The dark ring between a barista robot's neck and its head cap, which also closes the neck. 120 a year. Distances count from the neck's front edge, on the centre line.

- The neck is an oval, 160 mm wide and 255 deep, rising 9.4 degrees to the rear.
- The cap's lower edge starts 22 mm above the front edge and rises 5.5 degrees.
- Four M4 posts end 3 mm below the front edge, at 30 mm either side and 48 and 128 mm back.
- The cap has a catch on each side, 88 mm back, 8 mm wide and 8 to 12 mm below its edge. Each needs 0.8 mm of hold.
- A light board with screws 36 mm apart lies 88 mm back, its underside 6 mm above the neck.
- A 3 mm status lamp faces forward, 10 mm above the neck; a USB lead comes up 175 mm back.

Two tilted ovals, four posts and a lamp in one light piece, 120 times a year: that suits powder-printed PA12, painted black. A mould would need side cores for the lamp and the catches.

The band is 22 mm high in front and under 5 mm at the rear, because the two planes close towards each other. Its outside stands 2 mm inside the neck's oval. The wall is 2.5 mm and the floor 2 mm.

The posts end below the sloping floor, so 13 mm bosses reach down to them. The screw heads sink into these bosses and bear on 3 mm of material. Two 6 mm bosses lift the light board, with 1.7 mm pilots for small tapping screws.

Each side wall has a groove 10 mm long and 1.2 mm deep for the cap's catch, which leaves 1.3 mm of wall outside it. The lamp has a stepped hole in the front, and the lead a 9 mm hole in the floor.

CAD program (CadQuery, mm):

```python
"""Head band. The black ring under the cap, with the floor that closes the neck.
Heights count from the counter's top, 60 above the underside of the robot's base: the neck's front edge lies at y = 2, z = 613, and +Y points to the rear."""

import math
import cadquery as cq

SHOULDER = (226, 473)  # the robot's shoulder joint: out from the centre, above the counter
PARTING = 90
SHELL = 3
NECK_ROW = (2, 613, 257, 655, 80)
BELL_FULL = (2.15, 1.9)
HEAD_BAND = 22
HEAD_TILT = 5.5
SHOULDER_PLATE = (136, 15, 70)  # the frame's plate behind that joint: width, thickness, height above the joint
TOP_T = 4
SHELF_Z = SHOULDER[1] + SHOULDER_PLATE[2] + TOP_T
HEAD_POST, HEAD_POSTS = 60, [(x, y) for y in (50, 130) for x in (-30, 30)]


def polar(r, degrees):
    return r * math.cos(math.radians(degrees)), r * math.sin(math.radians(degrees))


CLEARANCE = {2: 2.4, 3: 3.4, 4: 4.5, 5: 5.5, 6: 6.6}
HEAD = {2: 3.8, 3: 5.5, 4: 7, 5: 8.5, 6: 10}


def smooth_ring(points):
    """A closed curve through 24 points, in three arcs."""
    way = lambda k: ((points[(k + 1) % 24] - points[k - 1]) * 8 - (points[(k + 2) % 24] - points[k - 2])) * (1 / 12)
    return cq.Wire.assembleEdges([
        cq.Edge.makeSpline((points + points[:1])[k:k + 9], tangents=[way(k), way((k + 8) % 24)], parameters=list(range(9)), scale=False)
        for k in (0, 8, 16)
    ])


def hoop_points(a, b, half, full=(2, 2), widest=0.5):
    """A section from the point a to the point b, 2 x half wide along x. full: 2 is an ellipse, 3 fuller."""
    middle, points = a + (b - a) * widest, []
    for k in range(24):
        c, s = polar(1, 15 * k)
        n = full[c < 0]
        grow = (abs(c) ** n + abs(s) ** n) ** (-1 / n)
        points.append(middle + ((a if c >= 0 else b) - middle) * abs(c * grow) + cq.Vector(half * s * grow, 0, 0))
    return points


def head_plane(tilt, lift):
    return cq.Plane(origin=(0, NECK_ROW[0], NECK_ROW[1] + lift), xDir=(1, 0, 0), normal=(0, *polar(1, 90 + tilt)))


NECK = head_plane(math.degrees(math.atan2(NECK_ROW[3] - NECK_ROW[1], NECK_ROW[2] - NECK_ROW[0])), 0)
BRIM = head_plane(HEAD_TILT, HEAD_BAND)  # where band and cap meet


def head_hoop(inset=0.0, lift=0.0, plane=BRIM):
    """The head's oval."""
    length = (NECK_ROW[2] - NECK_ROW[0]) / plane.yDir.y
    a, b = (plane.toWorldCoords((0, y, lift)) for y in (inset, length - inset))
    return smooth_ring(hoop_points(a, b, NECK_ROW[4] - inset, BELL_FULL, (PARTING - NECK_ROW[0]) / (NECK_ROW[2] - NECK_ROW[0])))


HEAD_SEAT_Z = SHELF_Z + SHELL + HEAD_POST
LIGHT_SCREWS = [(-18, 0), (18, 0)]
LIGHT_AT = cq.Plane(origin=NECK.toWorldCoords((0, 88, 6)), xDir=(1, 0, 0), normal=NECK.zDir)
LAMP_AT = cq.Plane(origin=NECK.toWorldCoords((0, 4.7, 10)), xDir=(1, 0, 0), normal=NECK.yDir * -1)
CATCH_Y, CATCH_DROP = PARTING - NECK_ROW[0], 12

outside = cq.Solid.makeLoft([head_hoop(2, 0.1, NECK), head_hoop(2)], True)
inside = cq.Solid.makeLoft([head_hoop(4.5, 2.1, NECK), head_hoop(4.5, 0.5)], True)
band = cq.Workplane(obj=outside).cut(cq.Workplane(obj=inside))

posts = (
    cq.Workplane("XY", origin=(0, 0, HEAD_SEAT_Z))
    .pushPoints(HEAD_POSTS)
    .circle(13 / 2)
    .extrude(680 - HEAD_SEAT_Z)
    .intersect(cq.Workplane(NECK).workplane(offset=-40).box(198, 260, 41.5, centered=(True, False, False)))
)
band = band.union(posts)

band = band.union(cq.Workplane(LIGHT_AT).pushPoints(LIGHT_SCREWS).circle(6 / 2).extrude(-4.5))
band = band.cut(cq.Workplane(LIGHT_AT).pushPoints(LIGHT_SCREWS).circle(1.7 / 2).extrude(-7))

band = (
    band.copyWorkplane(cq.Workplane("XY", origin=(0, 0, HEAD_SEAT_Z + 40)))
    .pushPoints(HEAD_POSTS)
    .cboreHole(CLEARANCE[4], HEAD[4] + 0.5, 37)
)

# the lamp's seat, the cable's way
band = (
    band.cut(cq.Workplane(LAMP_AT).workplane(offset=-1).circle(3.15 / 2).extrude(6))
    .cut(cq.Workplane(LAMP_AT).circle(4.4 / 2).extrude(-3))
    .cut(cq.Workplane(NECK).workplane(offset=-1).center(0, 175).circle(9 / 2).extrude(4))
)

# a groove in each wall for the cap's catch
groove_x = NECK_ROW[4] - (10 + 3.3) / 2
grooves = (
    cq.Workplane(BRIM)
    .workplane(offset=-CATCH_DROP - 0.5)
    .pushPoints([(-groove_x, CATCH_Y), (groove_x, CATCH_Y)])
    .rect(10 - 3.3, 10)
    .extrude(3.6 + 0.5)
)
band = band.cut(grooves)

result = band
```
